- Closes the filling neck of a drone's spray tank; opened by hand, often in wet gloves, at every refill.
- Datum: the neck's mouth. The neck is 79 mm outside. Its thread is a single ridge of 5 mm pitch, 1.8 mm high and 1.2 mm wide at the crest with 20° flanks, from 10 mm to 2.5 mm below the mouth.
- A flat rubber gasket, 69 mm inside, 83.9 mm outside and 2 mm thick, seals on the mouth at 1.6 mm. It must stay in the cap when the cap is off.
- Air must enter as the pump draws up to 4 L/min, through a 6 mm duckbill valve that keeps liquid in.
- Pesticides and fertiliser, sun.
- 600 a year.

PP stands the chemicals and moulds well. At 600 a year an unscrewing core isn't worth it, so the cap is moulded with a plain bore, and the thread and gasket recess are cut on a lathe.

The groove is 2.8 mm wide and reaches 2.3 mm out from the neck's surface, so the ridge runs with 0.5 mm of radial room and dirt doesn't jam it. The recess is 83.8 mm wide, slightly smaller than the gasket, which is sprung in and stays there.

The cap is 89 mm across and 20 mm high, with ten shallow flutes for wet gloves. At a flute, about 1.5 mm of wall is left at the thinnest, behind the gasket's recess. The top is 3 mm thick.

A boss under the top holds the valve, below a 1.5 mm hole. At 4 L/min air passes it at 38 m/s, which costs roughly 2.4 kPa besides the valve's own opening pressure.

The part in CadQuery (millimetres):

```python
"""Filler cap."""

import math
import cadquery as cq

FILLER_D = 79
NECK_PITCH = 5
NECK_RIB_Z = -10
THREAD_START = 45
CAP_GROOVE, CAP_PLAY, CAP_RECESS = (2.3, 2.8, 0), 0.5, 6
CAP_D, CAP_H, CAP_T, CAP_FLUTES, CAP_FLUTE = 89, 20, 3, 10, (4, 1.2)
GASKET_SET = 1.6
GASKET_OVER = 2.4
VENT_D, VENT_SEAT_D, VENT_BOSS_D, VENT_L = 1.5, 6, 9.4, 6


def tan(a):
    return math.tan(math.radians(a))


def neck_helix(d, high, crest, flank, start_z, turns):
    """The right-hand thread of a neck of diameter d: a ridge that stands high off it, with a flat crest."""
    foot, tip, half = d / 2 - 0.5, d / 2 + high, crest / 2 + (high + 0.5) * tan(flank)
    path = cq.Wire.makeHelix(NECK_PITCH, turns * NECK_PITCH, d / 2, cq.Vector(0, 0, start_z))
    return (
        cq.Workplane("XZ", origin=(0, 0, start_z))
        .polyline([(foot, -half), (tip, -crest / 2), (tip, crest / 2), (foot, half)])
        .close()
        .sweep(path, isFrenet=True)
        .rotate((0, 0, 0), (0, 0, 1), THREAD_START)
    )


def cone_below(r_low, r_high, high, z):
    """An upright cone whose upper end is at z."""
    return cq.Workplane(obj=cq.Solid.makeCone(r_low, r_high, high, cq.Vector(0, 0, z - high)))


def cap_moulding(outer, high, neck, boss_d, boss_l):
    """A fluted cap, as moulded, over a neck whose mouth is at z = 0."""
    top, (wide, deep), bore = GASKET_SET + CAP_T, CAP_FLUTE, neck / 2 + CAP_PLAY
    flutes = (
        cq.Workplane("XY", origin=(0, 0, top - high))
        .polarArray(outer / 2 + wide - deep + 0.4, 0, 360, CAP_FLUTES)
        .circle(wide)
        .extrude(high, taper=-1)
    )
    return (
        cq.Workplane("XY", origin=(0, 0, top - high))
        .circle(outer / 2)
        .extrude(high, taper=1)
        .faces(">Z")
        .edges()
        .fillet(1.5)
        .cut(flutes)
        .cut(cone_below(bore + high * tan(0.6), bore, high, GASKET_SET))
        .union(cone_below(boss_d / 2 - 0.1, boss_d / 2 + 0.1, boss_l, GASKET_SET))
    )


def cap_thread(neck):
    """What the lathe takes out of a cap: the gasket's recess, and the thread that runs out into it."""
    recess = (
        cq.Workplane("XY", origin=(0, 0, GASKET_SET - CAP_RECESS))
        .circle(neck / 2 + GASKET_OVER)
        .circle(neck / 2 - 1)
        .extrude(CAP_RECESS)
    )
    turns = [neck_helix(neck, *CAP_GROOVE, NECK_RIB_Z + k * NECK_PITCH, 1) for k in (-2, -1, 0)]
    turns.append(neck_helix(neck, *CAP_GROOVE, NECK_RIB_Z + NECK_PITCH, 0.5))
    return [recess, *turns]


def filler_moulding():
    return (
        cap_moulding(CAP_D, CAP_H, FILLER_D, VENT_BOSS_D, VENT_L)
        .cut(cone_below(VENT_SEAT_D / 2 + 0.06, VENT_SEAT_D / 2, VENT_L, GASKET_SET))
        .faces(">Z")
        .workplane(origin=(0, 0, 0))
        .hole(VENT_D)
    )


cap = filler_moulding()
for cut in cap_thread(FILLER_D):
    cap = cap.cut(cut)

result = cap
```
